A roof-hinged aircraft door is lifted by a gas spring at its rear edge, so the front of the door has to be carried along by a stiffener. Design that stiffener.

- At the rear it fits a square eye of 25.2 mm in an upright plate.
- The top edge of the door's opening runs level, 45 mm above the eye's centre; the door itself is 4 mm smaller all round. 681 mm ahead of the plate the opening's edge turns down by 47°, with a corner radius of 400 mm.
- Follow that edge round the corner and support the frame at least 200 mm beyond it. A fitted pad there makes up for the skin's curve.
- Stay between 16 and 75 mm inside the opening's edge; a seal and a pane take the rest.
- The spring's moment about the hinge, parallel to the top edge, reaches 60 N m.

The same part serves both doors. 200 a year.

The spring's moment acts about the line of the top edge, so it twists the rail. That calls for a closed section: a slit tube of the same wall would be over a hundred times softer in torsion.

A 25 mm square tube with a 1.5 mm wall fits the eye. Taking the whole 60 N m, it sees 60,000/(2 × 23.5² × 1.5) = 36 MPa. Its twist over the 512 mm top run would be about 3.5°, so stiffness and not strength is its limit.

The centre line keeps 45 mm inside the opening's edge, which makes the bend radius 400 - 45 = 355 mm. About 246 mm of straight tube follow the bend. There is a single bend in one plane, so the rail can be turned over for the other door. The 6061 is bent in the softer T4 temper and then aged to T6.

CAD program (CadQuery, mm):

```python
"""Door rail, drawn in the XY plane: x runs aft and y up, from the aircraft's origin. The middle of the plate's eye is at (20.7, 1830)."""

import math
import cadquery as cq

DOOR = [(65, 1875, 45), (-660, 1875, 400), (-1250, 1245, 350), (-1232, 772, 130), (-300, 772, 400), (65, 1190, 550)]
BOWS_Y = (-322, 48)
BOW_T = 12
LEAF_T = 10
PIN_L = 10.2
LONG_PIN_L = 16.2
RAIL = 25
RAIL_WALL = 1.5
RAIL_R = 2
RAIL_INSET = 45
RAIL_RUN = 400


def box_section(width, height, wall, r):
    inner = cq.Sketch().rect(width - 2 * wall, height - 2 * wall).vertices().fillet(r - wall).reset()
    return cq.Sketch().rect(width, height).vertices().fillet(r).reset().face(inner, mode="s")


def bent_tube(corners, section, bend):
    """A tube bent in the XY plane; the section's width lies in that plane."""
    start, corner, end = [cq.Vector(*p) for p in corners]
    heading = (corner - start).normalized()
    leaving = (end - corner).normalized()
    setback = bend * math.tan(heading.getAngle(leaving) / 2)
    bend_start = corner - heading * setback
    bend_end = corner + leaving * setback
    path = (
        cq.Workplane("XY")
        .moveTo(start.x, start.y)
        .lineTo(bend_start.x, bend_start.y)
        .tangentArcPoint((bend_end.x, bend_end.y), relative=False)
        .lineTo(end.x, end.y)
        .wire()
    )
    plane = cq.Plane(start, cq.Vector(0, 0, 1).cross(heading), heading)
    return cq.Workplane(plane).placeSketch(section).sweep(path)


X = cq.Vector(1, 0, 0)
LEAVES_Y = [y - (BOW_T + PIN_L) / 2 for y in BOWS_Y]
STILE_Y = LEAVES_Y[1] - LONG_PIN_L
RAIL_WAY = (cq.Vector(*DOOR[2][:2]) - cq.Vector(*DOOR[1][:2])).normalized()  # down the front edge of the door's opening
RAIL_CORNER = cq.Vector(DOOR[1][0] + RAIL_INSET * math.tan(RAIL_WAY.getAngle(X * -1) / 2), DOOR[1][1] - RAIL_INSET)
RAIL_END = RAIL_CORNER + RAIL_WAY * RAIL_RUN
RAIL_PATH = [(STILE_Y + LEAF_T / 2, RAIL_CORNER.y), (RAIL_CORNER.x, RAIL_CORNER.y), (RAIL_END.x, RAIL_END.y)]
RAIL_BEND = DOOR[1][2] - RAIL_INSET

result = bent_tube(RAIL_PATH, box_section(RAIL, RAIL, RAIL_WALL, RAIL_R), RAIL_BEND)
```
